In a gripper's toggle, a needle roller on each side runs up and down and is pushed hard sideways at the top. Your part guides one roller, stops it at the top and sits in an aluminium housing, whose pocket will suit you.

Datum: the toggle's mid-plane and the roller's path. The roller is 16 mm across, covers 5.5 to 13.3 mm from the mid-plane and travels 34.75 mm. A link reaches 5.4 mm; the rod end, which follows below the roller, reaches 6 mm, and its lug passes over the side away from the bearing. A steel liner begins at 13.4 mm. A 19 mm bearing seat lies 22.5 mm beside the path; leave 2 mm of aluminium in front of it. On the other side the pocket is open for a sensor, from 3.75 to 22.75 mm below the roller's centre at the top of its travel; stay within 10.5 mm of the path there.

At worst the roller presses with 2.4 kN on the side away from the bearing, at the top of its travel, and with about 410 N on the end stop. When the toggle pulls, it leans lightly the other way. We need 1200 a year, two for each gripper.

A closed frame does all three jobs: one flank carries the load, the other guides the roller on the way back, and the end is the stop. It also lets the housing grip it on four sides.

At 2.4 kN the roller's line contact reaches about 1.3 GPa, far above what aluminium stands. The frame is O1 tool steel, milled from flat stock, hardened to 59 HRC and ground on flanks and ends.

The lane is 16.2 mm wide, since pressing bows the long walls inward and takes up part of the 0.2 mm of play. Its length of 52.5 mm holds the 50.75 mm that roller and travel need.

The outside is 20.54 × 57.04 mm, for 0.04 mm of interference in the pocket. The walls are only 2.2 mm thick, to spare the aluminium before the bearing, and lean on the housing for strength. The worst load falls above the sensor's opening. Across the opening the wall stands alone, but even a toggle jammed there under full air bends it to only about 440 MPa (0.67 kN, 4.75 mm into the 19 mm span), which hardened O1 stands. A height of 6.9 mm covers most of the roller and stays clear of the link, and of the rod end by 0.5 mm. Outer edges have 0.5 mm chamfers for pressing in.

The part in CadQuery (millimetres):

```python
"""Track. One flank takes the grip, the other guides the roller when the links pull.

Z = 0 is the face toward the toggle, 6.5 mm from its mid-plane. The origin is in the middle of the lane,
which lies 0.1 mm from the roller's path, toward the bearing.
"""

import cadquery as cq

SOFT_PRESS = 0.04  # interference of the frame in its aluminium pocket
CRANK_T = 5
LINK_T = 2.8
LINK_GAP = 0.1
ROLLER_D, ROLLER_W, ROLLER_GAP = 16, 7.8, 0.1  # RSTO 5, running straight on the pin
ROLLER_PLAY = 0.2  # in the loose track; its flanks bow in when it is pressed, and take up about half of this
TRACK_W = 20.5
TRACK_L = 57
TRACK_R = 6.7
TRACK_LEAD = 0.5
LANE_L = 52.5
LANE_R = 4.2
CHAMBER_DEPTH = 6.5
LINK_Z = CRANK_T / 2 + LINK_GAP
ROLLER_Z = LINK_Z + LINK_T + ROLLER_GAP
LANE_W, LANE_DEPTH = ROLLER_D + ROLLER_PLAY, ROLLER_Z + ROLLER_W + ROLLER_GAP
TRACK_H = LANE_DEPTH - CHAMBER_DEPTH

lane = (
    cq.Workplane("XY")
    .box(LANE_W, LANE_L, TRACK_H, centered=(True, True, False))
    .edges("|Z")
    .fillet(LANE_R)
)

track = (
    cq.Workplane("XY")
    .box(TRACK_W + SOFT_PRESS, TRACK_L + SOFT_PRESS, TRACK_H, centered=(True, True, False))
    .edges("|Z")
    .fillet(TRACK_R)
    .faces("|Z")
    .edges()
    .chamfer(TRACK_LEAD)
    .cut(lane)
)

result = track
```
